A worm reducer's wheel is put in through the side of its housing, and this part closes that side, carries one end of the wheel's hub and may take the torque arm; 2,000 are needed a year. Measured along the hub from the wheel's mid-plane, the housing offers a 232 H8 bore and a joint face at 70 mm with eight M8 threads on a 250 circle; a 110x20 mm ball bearing starts at 50, followed by a 0.5 mm shim and 0.05 mm of float, then a 70x90x10 seal at 73, and the torque arm needs a 180 h8 spigot and eight M12 threads on 215, midway between the M8 ones. The gears press through the bearing with 5.9 kN across and 2.3 kN along the axis, the arm brings 1,000 Nm, and hot oil stands inside.

The wheel's position depends on how well the bearing seat agrees with the housing's bore. I therefore turn the pilot, 231.95 mm across and 18 long, and the 110 mm seat in one chucking. The body is sand-cast iron, which gives the ribs, bosses and the mounting face's lobed outline without milling them.

The torque arm loads the joint in twist. Eight M8 screws at 16 kN each, with a friction of 0.15 on a 125 mm radius, grip 2,400 Nm against 1,000. The plate is 10 mm thick there, 8 under the screw heads.

A groove with a 227 mm floor takes a 3 mm O-ring and squeezes it to 2.5 mm, or 17%. The M12 holes are blind and 20 mm deep, with cast bosses behind them to keep oil in. An 86 mm shoulder stops the seal at 73. The outside carries the 180 mm spigot, 4 mm high.

The part in build123d (millimetres):

```python
"""Output cover."""

from functools import cache
from build123d import *

WHEEL_BEARING = (70, 110, 20)  # 6014
OUTPUT_SEAL = (70, 90, 10)
COVER_RING = (227, 3, 4)
WHEEL_SHIM = (90, 110, 0.5)
PLAY = 0.04
COVER_PLAY = 0.05
STOCK, DRAFT, POCKET_DRAFT, WALL = 3, 1, 2, 7
WIDTH = 155
SIDE_Z = 70
POCKET_Z = 43
PLATE_Z, RECESS_Z, FACE_Z, SPIGOT_Z = 80, 82, 89, 93
COVER_FLAT, COVER_CORNER, JOINT_R, GATE_FLAT = 131.5, 75, 137.5, 129.5
LOBE_R, SCALLOP_AT, SCALLOP_R, LOBE_WALL, LOBE_W = 124, 143, 33, 5, 26
SPIGOT_D, RECESS_R, RING_R, SEAL_BOSS_R = 180, 82, 98, 51
FACE_CIRCLE, FACE_THREAD, FACE_TAP, FACE_DRILL = 215, 12, 20, 26
COVER_CIRCLE, LOBES = 250, 8
SCREW_HOLE = 9
SPOT_D = 15
SPOT = 2
OPENING_D, PILOT_Z, PILOT_BORE_R, COVER_GROOVE_Z, BEARING_BOSS_R = 232, 52, 100, 56, 64
SHOULDER_Z, WHEEL_FLOAT, SEAL_Z, SEAL_STOP_D = 50, 0.1, 73, 86
SEAT_D, SEAT_Z = 110.02, SHOULDER_Z + WHEEL_BEARING[2] + WHEEL_SHIM[2] + WHEEL_FLOAT / 2  # 110 H7
LEAD_IN, COVER_PARTING = 1.5, 77
UP = (Align.CENTER, Align.CENTER, Align.MIN)
FACE_HOLES = PolarLocations(FACE_CIRCLE / 2, LOBES).locations
COVER_HOLES = PolarLocations(COVER_CIRCLE / 2, LOBES, 180 / LOBES).locations


def at_level(places, z):
    return [Pos(Z=z) * place for place in places]


def turned(*corners):
    """A body of revolution about z, from corners (radius, z) or (radius, z, fillet)."""
    with BuildPart() as body:
        with BuildSketch(Plane.XZ) as section:
            Polygon(*[corner[:2] for corner in corners], align=None)
            for corner in corners:
                if corner[2:]:
                    fillet(section.vertices().sort_by_distance(corner[:2])[0], corner[2])
        revolve(axis=Axis.Z)
    return body.part


def ring(bore, outside, z0, z1):
    return turned((bore / 2, z0), (outside / 2, z0), (outside / 2, z1), (bore / 2, z1))


def drafted(sketch, start, end, angle, radius=0):
    """A cast boss or pocket that narrows from z = start to z = end, where its edges are rounded."""
    with BuildPart() as body:
        for face in sketch.faces():
            prism = Solid.extrude(face, (0, 0, abs(end - start)))
            add(prism.draft(prism.faces().filter_by(Plane.XY, reverse=True), Plane.XY, angle))
        if radius:
            fillet(body.edges().group_by(Axis.Z)[-1], radius)
    return Pos(Z=start) * (body.part if end > start else body.part.mirror(Plane.XY))


def cover_outline():
    with BuildSketch() as outline:
        RegularPolygon(COVER_FLAT, LOBES, major_radius=False, rotation=180 / LOBES)
        fillet(outline.vertices(), COVER_CORNER)
    return outline


@cache
def side_face_casting():
    """The plate and its lobed mounting face with its spigot, ribs and seal boss, as cast."""
    face, spigot = FACE_Z + STOCK, SPIGOT_Z + STOCK
    with BuildSketch() as lobes:
        Circle(LOBE_R)
        with PolarLocations(SCALLOP_AT, LOBES, 180 / LOBES):
            Circle(SCALLOP_R, mode=Mode.SUBTRACT)
        fillet(lobes.vertices().filter_by(lambda v: abs(v.Y) > 1), 3)
    with BuildSketch() as pockets:
        Circle(LOBE_R - LOBE_WALL)
        Circle(RING_R, mode=Mode.SUBTRACT)
        with PolarLocations(SCALLOP_AT, LOBES, 180 / LOBES):
            Circle(SCALLOP_R + LOBE_WALL, mode=Mode.SUBTRACT)
        with Locations(FACE_HOLES):
            Rectangle(2 * LOBE_W, LOBE_W, mode=Mode.SUBTRACT)
        fillet(pockets.vertices(), 2.5)
    with BuildSketch() as ribs:
        with PolarLocations((SEAL_BOSS_R + RECESS_R) / 2, 6):
            Rectangle(RECESS_R - SEAL_BOSS_R + 6, 6)
    with BuildPart() as side:
        add(drafted(cover_outline(), COVER_PARTING, PLATE_Z, DRAFT, 1))
        add(drafted(lobes, PLATE_Z, face, POCKET_DRAFT))
        fillet(side.faces().filter_by(Plane.XY).sort_by(Axis.Z)[1].inner_wires()[0].edges(), 2)
        add(drafted(pockets, face, PLATE_Z, POCKET_DRAFT, 2), mode=Mode.SUBTRACT)
        add(turned((0, face), (SPIGOT_D / 2 + 2 * STOCK, face), (SPIGOT_D / 2 + 1, spigot), (0, spigot)))
        add(turned((0, face), (SEAL_BOSS_R, face), (SEAL_BOSS_R + 0.5, RECESS_Z, 2), (RECESS_R - 0.5, RECESS_Z, 2), (RECESS_R, spigot), (0, spigot)), mode=Mode.SUBTRACT)
        add(drafted(ribs, RECESS_Z - 1, RECESS_Z + 3.5, 5, 1.5))
    return side.part


def face_bosses(length):
    """They keep the tapped holes of a side face out of the oil."""
    with BuildSketch() as bosses:
        with Locations(FACE_HOLES):
            SlotCenterPoint((length / 2, 0), (0, 0), 2 * FACE_THREAD - 3)
    return drafted(bosses, COVER_PARTING, FACE_Z - FACE_DRILL - WALL - 1, POCKET_DRAFT, 4)


def side_face_cuts():
    """What is cut from the casting: mounting face, spigot, seal bore, bearing seat and the tapped holes."""
    seat, seal, spigot, beyond = SEAT_D / 2, OUTPUT_SEAL[1] / 2, (SPIGOT_D - PLAY) / 2, SPIGOT_Z + 2 * STOCK
    with BuildPart() as cuts:
        add(turned((0, POCKET_Z), (seat, POCKET_Z), (seat, SEAT_Z), (SEAL_STOP_D / 2, SEAT_Z), (SEAL_STOP_D / 2, SEAL_Z), (seal, SEAL_Z),
                   (seal, FACE_Z - LEAD_IN), (seal + LEAD_IN, FACE_Z), (BEARING_BOSS_R, FACE_Z), (BEARING_BOSS_R, SPIGOT_Z),
                   (spigot, SPIGOT_Z), (spigot, FACE_Z), (JOINT_R, FACE_Z), (JOINT_R, beyond), (0, beyond)))
        with Locations(at_level(FACE_HOLES, FACE_Z - FACE_TAP)):
            Cylinder(FACE_THREAD / 2, FACE_TAP, align=UP)
    return cuts.part


@cache
def cover_casting():
    joint, end, pilot = SIDE_Z - STOCK, PILOT_Z - STOCK, OPENING_D / 2 + STOCK
    seat, seal, back = WHEEL_BEARING[1] / 2 - STOCK, SEAL_STOP_D / 2 - STOCK, RECESS_Z - WALL - 1
    with BuildPart() as casting:
        add(side_face_casting())
        add(drafted(cover_outline(), COVER_PARTING, joint, DRAFT))
        add(turned((0, end), (pilot - 0.5, end), (pilot, joint, 3), (pilot + 5, joint), (pilot + 5, SIDE_Z), (0, SIDE_Z)))
        add(turned((BEARING_BOSS_R, end), (PILOT_BORE_R + 6, end), (PILOT_BORE_R - 3, back, 4), (BEARING_BOSS_R + 1, back, 4)), mode=Mode.SUBTRACT)
        add(turned((0, end), (seat + 0.5, end), (seat - 0.5, joint, 3), (seal, joint), (seal - 0.5, COVER_PARTING), (seal, SPIGOT_Z), (0, SPIGOT_Z)), mode=Mode.SUBTRACT)
        add(face_bosses(0.5))
    return casting.part


pilot = (OPENING_D - COVER_PLAY) / 2
with BuildPart() as cover:
    add(cover_casting())
    add(side_face_cuts(), mode=Mode.SUBTRACT)
    chamfer(cover.edges().group_by(Axis.Z)[-1].sort_by(SortBy.LENGTH)[-1], 1)
    add(turned((0, 0), (WIDTH, 0), (WIDTH, SIDE_Z), (pilot, SIDE_Z), (pilot, PILOT_Z + 1), (pilot - 1, PILOT_Z), (0, PILOT_Z)), mode=Mode.SUBTRACT)
    chamfer(cover.edges().group_by(Axis.Z)[0].sort_by(SortBy.LENGTH)[0], 1)
    add(ring(COVER_RING[0], OPENING_D, COVER_GROOVE_Z, COVER_GROOVE_Z + COVER_RING[2]), mode=Mode.SUBTRACT)
    split(bisect_by=Plane.YZ.offset(-GATE_FLAT))  # the gate is dressed off the lower edge
    with Locations(at_level(COVER_HOLES, PLATE_Z)):
        CounterBoreHole(SCREW_HOLE / 2, SPOT_D / 2, SPOT, PLATE_Z - SIDE_Z)

result = cover.part
```
